- Closes one long side of an indoor robot, takes kicks, and comes off for service.
- Datum: outer face; x from the wheel axle, heights from the floor, depths inward.
- Fixings at height 197 and depth 78: M6 threads at x = ±187, slots 10.4 × 8.4 mm at ±169. Screws have a steel collar 11 mm across and 3.8 mm long, and a 1 mm rubber washer.
- Drive wheel: 200 mm across, tyre face 69.5 mm deep; its hub comes to 12 mm.
- A scanner at x = −315, depth 85, looks out between heights 175 and 216.
- Two 44 × 23 mm lamps at x = ±261, height 236; a light strip shines down over x = ±190.
- Rubber buffers at x = ±127, height 108, depth 5.
- Top plate above 295 mm; from x = ±221 outward, corner bumpers above 276 mm.
- Casters 125 mm across, with 40 mm of trail, swivel at x = ±300, depth 102.
- 5 to 40 °C; 2,000 a year.

Two thousand a year and this much shape justify an injection mould. PC-ABS is tough enough for kicks and is coloured in the material, so scratches do not show a second colour.

The scanner needs an open slot, so the cover folds inward to a waist 75 mm deep. That would run into the tyre, so over the wheel the waist comes out to 47 mm; its inner face then clears the tyre by 19.5 mm.

The wall is 3 mm throughout: corners have 1.5 mm inside and 4.5 mm outside. Ribs are 1.8 mm to limit sink marks. The waist has 3° of draft. A kicked skirt moves 2 mm and meets the buffers.

Two hollow pegs hang the cover while its screws go in. Each screw tightens on its collar inside a 13 mm hole and squeezes the washer to 0.8 mm. The plastic is held but can slide 1 mm, enough for its expansion between 5 and 40 °C.

The model, in build123d:

```python
"""Side cover. The robot's end covers, which close its front and rear, share these functions; chin, apron and window are theirs alone."""

from functools import cache
from math import atan2, cos, degrees, pi, radians, tan
from build123d import *

SIDES = (-1, 1)  # left, right; also front, rear
WALL, COVER_DRAFT, EDGE_DRAFT = 3, 3, 0.7
INSIDE_R = WALL / 2  # where two walls meet
OUTSIDE_R = INSIDE_R + WALL
RIB_T, ROOT_R = 1.8, WALL / 4  # ribs, and the round at the root of ribs and bosses
SKIRT_Z, WAIST_Z0, WAIST_Z1, BAND_Z, PANEL_Z = 38, 175, 216, 275, 293.5
RELIEF, RELIEF_RUN, RELIEF_BLEND, PANEL_LEAN = 15, 13, 9, 6.5  # the raised middle panel
RECESS_Z, RECESS_DEPTH, RECESS_SLOPE = 252, 12, 30  # finger recess under each bumper
BULGE, BULGE_DEPTH, BULGE_SLOPE, BULGE_R = 108, 47, 33, 6  # the waist stands out over the drive wheel
LAMP_Z, LAMP_W, LAMP_H, LAMP_R = 236, 44, 23, 6
LAMP_SCREW = 28.5
LAMP_BOARD_Y = 25
COVER_SCREW_Z = 197
COVER_HOLE = 13
PEG_D = 8
PEG_BORE = 4.4
PEG_L = 12
PEG_PITCH = 18
SIDE_COVER = dict(panel=210, half=339, arch=127, waist=75, blind=1, lamp=261, recess=317, screw=187, light=190, rib=140, bulge=BULGE, apron=0,
                  reliefs=((-236, 29, 208, 232), (-266, 39, 166, 212), (314, 70, 166, 300)))  # reliefs: from x, from y, z, z
CHIN = 28  # the end covers stand back below the waist
APRON_Z, APRON_FOOT, APRON_HALF = 116, 48, 78  # the end covers step back between the casters
APRON_RIB_Z = 78
WINDOW_Z = 260
SLOT_Y, SLOT_W = 12, 10  # status light slot in the ceiling of the waist


def outline(points, radius=0, plane=Plane.XY):
    """A polygon with rounded corners; a third number is that corner's own radius."""
    with BuildSketch() as shape:
        Polygon(*[p[:2] for p in points], align=None)
        for p in points:
            if r := p[2] if len(p) > 2 else radius:
                fillet(shape.vertices().sort_by_distance((*p[:2], 0))[0], r)
    face = shape.face()
    return plane * (face if face.normal_at().Z > 0 else -face)


def both_ways(half):
    """The points of an outline from its half at +x."""
    return [*half, *[(-p[0], *p[1:]) for p in reversed(half)]]


def at_depth(y):
    """The plane of a cover at depth y; it faces outward."""
    return Plane.XZ.offset(-y)


def panel_edge(cover, z):
    """Where the raised panel's flank meets the cover's ends at that height."""
    return cover["panel"] + RELIEF_RUN - (PANEL_Z - z) * tan(radians(PANEL_LEAN))


def creases(form, hollow):
    """The sharp inside corners of a cover's form, or its sharp outside edges, but for those of the block that it is cut from."""
    box, beside, found = form.bounding_box(), {}, []
    for face in form.faces():
        for edge in face.edges():
            beside.setdefault(edge, []).append(face)
    for edge, faces in beside.items():
        at = edge.position_at(0.5)
        one, other = faces[0].normal_at(at), faces[-1].normal_at(at)
        within = min(at.X - box.min.X, box.max.X - at.X, box.max.Y - at.Y, at.Z - box.min.Z, box.max.Z - at.Z) > 0.1
        if within and one.get_angle(other) > 20 and form.is_inside(at + (one - other) * 0.1) == hollow:
            found.append(edge)
    return found


def finger_recess(cover, s, wall):
    """The room of the recess at that end of a cover; its inner side leans with the raised panel."""
    slope = radians(RECESS_SLOPE)
    grow, low, high = wall * tan(pi / 4 - slope / 2) + tan(slope), RECESS_Z, PANEL_Z + 60
    inner, outer = lambda z: panel_edge(cover, z) + 8 - grow, cover["recess"] + grow
    mouth = [(s * x, z) for x, z in ((inner(low), low - grow), (outer, low - grow), (outer, high), (inner(high), high))]
    with BuildPart() as room:
        extrude(outline(mouth, plane=at_depth(RELIEF + wall - 1)), -RECESS_DEPTH - 1, taper=RECESS_SLOPE)
        fillet([e for e in room.edges() if e.center().Y > RELIEF + wall and e.center().Z < high - RECESS_DEPTH], INSIDE_R + wall)
    return room.part


def cover_form(cover, wall=0):
    """All that lies behind the outer face of a cover, or behind its inner face with wall; the rounds of the two faces keep the wall even."""
    span, back, high, draft = cover["half"] + 60, cover["waist"] + 40, PANEL_Z + 40, tan(radians(COVER_DRAFT))
    flank, blind = degrees(atan2(RELIEF_RUN, RELIEF)), cover["blind"]
    shift = lambda slope: wall * (1 / cos(radians(slope)) - tan(radians(slope)))
    recesses = [finger_recess(cover, s, wall) for s in SIDES]
    with BuildPart() as form:
        extrude(outline(both_ways([(span, 0), (span, high)]), plane=at_depth(RELIEF + wall)), RELIEF + wall - back)
        # raised middle panel
        edge = [(panel_edge(cover, z) - shift(flank), z) for z in (-40, high + 40)]
        extrude(outline(both_ways(edge), plane=at_depth(RELIEF + wall)), RELIEF, taper=flank)
        extrude(outline(both_ways([(span, 0), (span, high)])[::-1], plane=at_depth(-5)), -back - 5, mode=Mode.INTERSECT)
        fillet(creases(form.part, hollow=False), RELIEF_BLEND - wall)
        fillet(creases(form.part, hollow=True), RELIEF_BLEND + wall)
        # the waist, through which the scanners look
        deep = cover["waist"] + wall
        with BuildPart(mode=Mode.SUBTRACT):
            low, top = WAIST_Z0 - wall, WAIST_Z1 + wall
            extrude(outline([(-5, low - 5 * draft), (deep, low + deep * draft), (deep, top - deep * draft), (-5, top + 5 * draft)], plane=Plane.YZ), span + 5, both=True)
            if cover["bulge"]:
                nose, run = cover["bulge"] - shift(BULGE_SLOPE), (cover["waist"] - BULGE_DEPTH) * tan(radians(BULGE_SLOPE))
                plan = [(nose, BULGE_DEPTH + wall, BULGE_R - wall), (nose + run, deep, BULGE_R + wall), (span + 10, deep), (span + 10, back)]
                extrude(outline(both_ways(plan), plane=Plane.XY.offset(low - 10)), 70, mode=Mode.SUBTRACT)
        if cover["apron"]:
            step, under, chin = cover["apron"] + wall, APRON_Z + wall, CHIN + wall
            steps = [(-5, -5), (step, -5), (step, under - step * draft), (chin, under - chin * draft), (chin, COVER_SCREW_Z), (-5, COVER_SCREW_Z)]
            extrude(outline(steps, plane=Plane.YZ), span + 5, both=True, mode=Mode.SUBTRACT)
        end = cover["half"] - wall - (RELIEF + 5) * draft
        plan = [(blind * end, -5), (blind * (end + (deep + 5) * draft), deep), (blind * (span + 5), deep), (blind * (span + 5), -5)]
        extrude(outline(plan, plane=Plane.XY.offset(COVER_SCREW_Z)), high, mode=Mode.SUBTRACT)
        add(recesses, mode=Mode.SUBTRACT)
        fillet(creases(form.part, hollow=False), OUTSIDE_R - wall)
        fillet(creases(form.part, hollow=True), INSIDE_R + wall)
    return form.part


def cover_outline(cover):
    """The edge of a cover, seen from outside."""
    half, shoulder, foot = cover["half"], cover["panel"] + 10, panel_edge(cover, SKIRT_Z) - 3
    skirt = [(APRON_HALF - 6, APRON_FOOT), (APRON_HALF, APRON_Z + 5)] if cover["apron"] else [(85, SKIRT_Z - 5), (100, SKIRT_Z), (foot, SKIRT_Z), (foot + 3, 84)]
    lower = [*skirt, (shoulder - 2, cover["arch"]), (half, cover["arch"])]
    upper = [(shoulder, BAND_Z), (shoulder, PANEL_Z)]
    past = half + (8 if cover["bulge"] else 26)
    closed = [*lower, (half, WAIST_Z0 + 5), (past, WAIST_Z0 + 5), (past, BAND_Z), *upper]
    opened = [*lower, (half, BAND_Z), *upper]
    return [(cover["blind"] * x, z) for x, z in closed] + [(-cover["blind"] * x, z) for x, z in reversed(opened)]


def light_slot(cover):
    """Plan of the status light's slot."""
    with BuildSketch(Plane.XY.offset(WAIST_Z1 - 8)) as slot:
        with Locations((0, SLOT_Y)):
            RectangleRounded(2 * cover["light"], SLOT_W, 2)
    return slot.sketch


def cover_shell(cover, window=None):
    """A moulded cover with its waist, lamp windows, bosses and ribs."""
    deep = cover["waist"] + WALL
    lamps = [(s * cover["lamp"], LAMP_Z) for s in SIDES]
    bosses = [(x + s * LAMP_SCREW, z) for x, z in lamps for s in SIDES]
    outer, inner = cover_form(cover), cover_form(cover, WALL)
    with BuildPart() as shell:
        add(outer)
        add(inner, mode=Mode.SUBTRACT)
        extrude(outline(cover_outline(cover), plane=at_depth(-1)), -deep - 3, taper=EDGE_DRAFT, mode=Mode.INTERSECT)
        # room for the scanner and for the next cover
        for x, y, z0, z1 in cover["reliefs"]:
            far = x * 2
            extrude(outline([(x, z0), (far, z0), (far, z1), (x, z1)], plane=at_depth(deep + 2)), deep + 2 - y, taper=1, mode=Mode.SUBTRACT)
        # ribs behind the skirt
        low, top = (APRON_FOOT + 4, APRON_Z - OUTSIDE_R - 2) if cover["apron"] else (SKIRT_Z + 8, WAIST_Z0 - 2)
        with BuildSketch(at_depth(cover["apron"] + WALL / 2)):
            with Locations(*[(s * cover["rib"], (low + top) / 2) for s in SIDES]):
                Rectangle(RIB_T, top - low)
            with Locations((0, APRON_RIB_Z if cover["apron"] else low)):
                Rectangle(2 * cover["rib"] + RIB_T, RIB_T)
        extrude(amount=-9, taper=1)
        fillet(shell.edges(Select.NEW), ROOT_R)
        # lamp windows, and bosses for their boards
        with BuildSketch(at_depth(RELIEF + WALL + 1)):
            with Locations(*lamps):
                RectangleRounded(LAMP_W + 0.6, LAMP_H + 0.6, LAMP_R + 0.3)
        extrude(amount=WALL + 2, taper=1, mode=Mode.SUBTRACT)
        chamfer(shell.edges(Select.NEW).group_by(Axis.Y)[-1], 0.3)  # leads the lens in, and clears the round under its shoulder
        with BuildSketch(at_depth(RELIEF + WALL / 2)):
            with Locations(*bosses):
                Circle(3.3)
        extrude(amount=RELIEF + WALL / 2 - LAMP_BOARD_Y, taper=1)
        fillet(shell.edges(Select.NEW), ROOT_R)
        with BuildSketch(at_depth(LAMP_BOARD_Y)):
            with Locations(*bosses):
                Circle(2.3 / 2)
        extrude(amount=LAMP_BOARD_Y - RELIEF - 1.5, mode=Mode.SUBTRACT)
        # hollow pegs behind the waist
        with BuildSketch(at_depth(deep)):
            with Locations(*[(s * (cover["screw"] - PEG_PITCH), COVER_SCREW_Z) for s in SIDES]):
                Circle(PEG_D / 2)
                Circle(PEG_BORE / 2, mode=Mode.SUBTRACT)
        extrude(amount=-PEG_L, taper=1)
        # screw holes in the waist, and the window
        with BuildSketch(at_depth(deep + 0.5)):
            with Locations(*[(s * cover["screw"], COVER_SCREW_Z) for s in SIDES]):
                Circle(COVER_HOLE / 2)
        extrude(amount=WALL + 1, taper=1, mode=Mode.SUBTRACT)
        if window:
            with BuildSketch(at_depth(WALL + 0.5)):
                with Locations((0, WINDOW_Z)):
                    RectangleRounded(*window, 8)
            extrude(amount=WALL + 1, taper=1, mode=Mode.SUBTRACT)
        extrude(light_slot(cover), 14, taper=-1, mode=Mode.SUBTRACT)
    return shell.part


@cache
def make_side_cover():
    return cover_shell(SIDE_COVER)


result = make_side_cover()
```
